This housing joins a servo motor's two end brackets, which stand 49 mm apart and enter it with 73.95 mm spigots, 5 mm long, each sealed by an O-ring of 1 mm cord; M4 tie bolts pass on radius 41 at 30, 120, 210 and 300 degrees, and a 2 mm dowel enters each end on that radius at 60 degrees. It holds a steel core 74.08 mm across, from 6.5 to 38 mm behind its front end, against 3.82 N m and an 80 K rise; the core's 3.9 mm tab reaches radius 37.5 at 240 degrees. Epoxy resin, cast in once the core is seated, bonds it to the bore ahead of it from 5.3 mm and behind it to 43.7 mm from the front end, and shuts the holes of the hood's screws from inside. On top, at 90 degrees, sit a 9.9 x 3.9 mm terminal block 44.35 mm from the front end, an M3 earth stud at 39.9 and a hood with two M2.5 screws at 42, 20.6 apart, while M6 mounting bolts pass the corners on a 90 mm circle inside an 80 mm square; 20,000 a year, exposed to splashes.

The section is constant except at the fits, so I extrude it in 6063-T6: a 79.2 mm square with corners cut back to 26 mm from the axis for the bolt heads, four 4.5 mm tie-bolt holes and a 72 mm bore.

From the front the bore is opened to 74 mm, 38 deep, and from the rear 5.3 deep. The 72 mm land left between them is the core's stop. Each mouth has a 75.5 mm seat, 1.4 wide, for its O-ring.

The core grips with 0.08 mm. Hoop stress averages at most about 70,000 x 0.08 / 74 = 76 MPa; where the wall thins to 2.2 mm it can near twice that, about 150 MPa, still under the alloy's yield of 170 MPa. An 80 K rise takes back about 0.065 mm, and the 0.015 mm left is less than the 0.03 mm by which an H7 bore may vary, so I count on the resin to hold the hot core: on the 72 mm land, 5.7 mm long, 3.82 N m shears it with only 3,820 / (36 x 3.14 x 72 x 5.7) = 0.08 MPa. A 4 mm keyway to radius 37.6 takes the tab.

The top is milled 0.4 mm down to a flat 44 mm wide for the hood, with a 10 x 4 mm window. The hood's screws fall on the 72 mm land, where the wall has room for 4.7 mm of thread, of which they use 4.1.

The part in build123d (millimetres):

```python
"""Frame. z = 0 is its front end; z runs to the rear and y up.

The places of seams, stack, board, seat, hood, terminals and earth stud along the axis count from the motor's flange face, 8.5 ahead of the front end.
"""

import math
from build123d import *

GLUE = 0.05
CLEARANCE = {1.6: 1.8, 2: 2.4, 2.5: 2.9, 3: 3.4, 4: 4.5}
SEAL_WIDE = 1.4
SEAL_DEEP = 0.75
FLANGE = 80
FRONT_SEAM, REAR_SEAM = 8.5, 57.5
TIE = 4
TIE_R = 41
TIE_ANGLE = 30
DOWEL_D = 2
DOWEL_ANGLE = 60
DOWEL_DEEP = 3.4
SPIGOT_H = 5
CAST_FILLET = 1.2
STATOR_D = 74
STACK_FRONT = 15.5
STACK = 30.5
SHEET = 0.5
STACK_BACK = STACK_FRONT + STACK
CORE_KEY_W = 4
CORE_KEY_R = 37.6
CORE_KEY_ANGLE = 240
CHEEK_H = 5.1
BOARD_T = 1.2
RING_BOARD_AT = STACK_BACK + CHEEK_H
POTTING_CLEAR = 0.3
BODY, RELIEF_AT, RELIEF_R, EDGE_R = 79.2, 26, 6.5, 3
FRAME_L, FRAME_BORE = REAR_SEAM - FRONT_SEAM, 72  # bore as extruded
SEAT_W, SEAT_FRONT, SEAT_DEEP, SEAT_CORNER = 44, 39.3, 0.4, 3
WINDOW_W, WINDOW_L, WINDOW_CORNER = 10, 4, 1.6  # for the terminal block
HOOD_AT = 50.5
HOOD_SCREW = 2.5
HOOD_SCREW_SPAN = 20.6
HOOD_SCREWS = [(0, HOOD_SCREW_SPAN / 2), (0, -HOOD_SCREW_SPAN / 2)]
TERMINAL_D = 1
TERMINAL_AT = RING_BOARD_AT + BOARD_T + GLUE + TERMINAL_D / 2  # the pins are soldered flat on the board's back
EARTH = 3
EARTH_AT = 48.4


def polar(radius, angle):
    return radius * math.cos(math.radians(angle)), radius * math.sin(math.radians(angle))


def half_section(points, rounded=(), radius=CAST_FILLET):
    """The section to revolve about z through (r, z) points; the corners whose numbers are in rounded get the radius."""
    with BuildSketch(Plane.XZ) as section:
        with BuildLine():
            Polyline(*points, close=True)
        make_face()
        if rounded:
            fillet([v for v in section.vertices() if any(math.dist((v.X, v.Y), points[k]) < 1e-6 for k in rounded)], radius)
    return section.sketch


def body_outline():
    """The square of frame and rear bracket, its corners relieved for the mounting bolts."""
    with BuildSketch() as outline:
        Rectangle(BODY, BODY)
        with GridLocations(FLANGE, FLANGE, 2, 2):
            RectangleRounded(FLANGE - 2 * RELIEF_AT, FLANGE - 2 * RELIEF_AT, RELIEF_R, mode=Mode.SUBTRACT)
        fillet([v for v in outline.vertices() if max(abs(v.X), abs(v.Y)) > BODY / 2 - 1e-6], EDGE_R)
    return outline.sketch


def frame_mouth(deep):
    """(r, depth) from an end of the frame: O-ring seat and register, down to deep."""
    seal, bore = STATOR_D / 2 + SEAL_DEEP, STATOR_D / 2
    return [(seal + 0.3, 0), (seal, 0.4), (seal, SEAL_WIDE), (bore + 0.2, SEAL_WIDE), (bore, SEAL_WIDE + 0.3), (bore, deep), (FRAME_BORE / 2, deep)]


FRAME_MOUTHS = frame_mouth(STACK_BACK + SHEET - FRONT_SEAM), frame_mouth(SPIGOT_H + POTTING_CLEAR)


def frame_section():
    with BuildSketch() as section:
        add(body_outline())
        Circle(FRAME_BORE / 2, mode=Mode.SUBTRACT)
        with PolarLocations(TIE_R, 4, TIE_ANGLE):
            Circle(CLEARANCE[TIE] / 2, mode=Mode.SUBTRACT)
    return section.sketch


def level(high, flange_face=0):
    """A plane so high over the axis, whose x is the distance behind the flange face."""
    return Plane((0, high, flange_face), (0, 0, 1), (0, 1, 0))


def window_outline():
    with BuildSketch() as outline:
        with Locations((TERMINAL_AT, 0)):
            RectangleRounded(WINDOW_L, WINDOW_W, WINDOW_CORNER)
    return outline.sketch


def hood_screw_holes(d):
    with BuildSketch() as holes:
        with Locations((HOOD_AT, 0)), Locations(*HOOD_SCREWS):
            Circle(d / 2)
    return holes.sketch


front, rear = FRAME_MOUTHS
top = level(BODY / 2, -FRONT_SEAM)
with BuildPart() as frame:
    extrude(frame_section(), FRAME_L)
    revolve(half_section([(0, 0), *front, (0, front[-1][1])]), mode=Mode.SUBTRACT)
    revolve(half_section([(r, FRAME_L - z) for r, z in [(0, 0), *rear, (0, rear[-1][1])]]), mode=Mode.SUBTRACT)
    with BuildSketch(top):  # the hood's seat runs out at the rear
        with Locations((SEAT_FRONT, 0)):
            RectangleRounded(FRAME_L, SEAT_W, SEAT_CORNER, align=(Align.MIN, Align.CENTER))
    extrude(amount=-SEAT_DEEP, mode=Mode.SUBTRACT)
    with BuildSketch(top):
        add([window_outline(), hood_screw_holes(HOOD_SCREW)])
        with Locations((EARTH_AT, 0)):
            Circle(EARTH / 2)
    extrude(amount=-BODY / 4, mode=Mode.SUBTRACT)
    with PolarLocations(0, 1, CORE_KEY_ANGLE):
        Box(CORE_KEY_R, CORE_KEY_W, FRAME_L, align=(Align.MIN, Align.CENTER, Align.MIN), mode=Mode.SUBTRACT)
    with Locations((*polar(TIE_R, DOWEL_ANGLE), 0), (*polar(TIE_R, DOWEL_ANGLE), FRAME_L)):
        Cylinder(DOWEL_D / 2, 2 * DOWEL_DEEP, mode=Mode.SUBTRACT)

result = frame.part
```
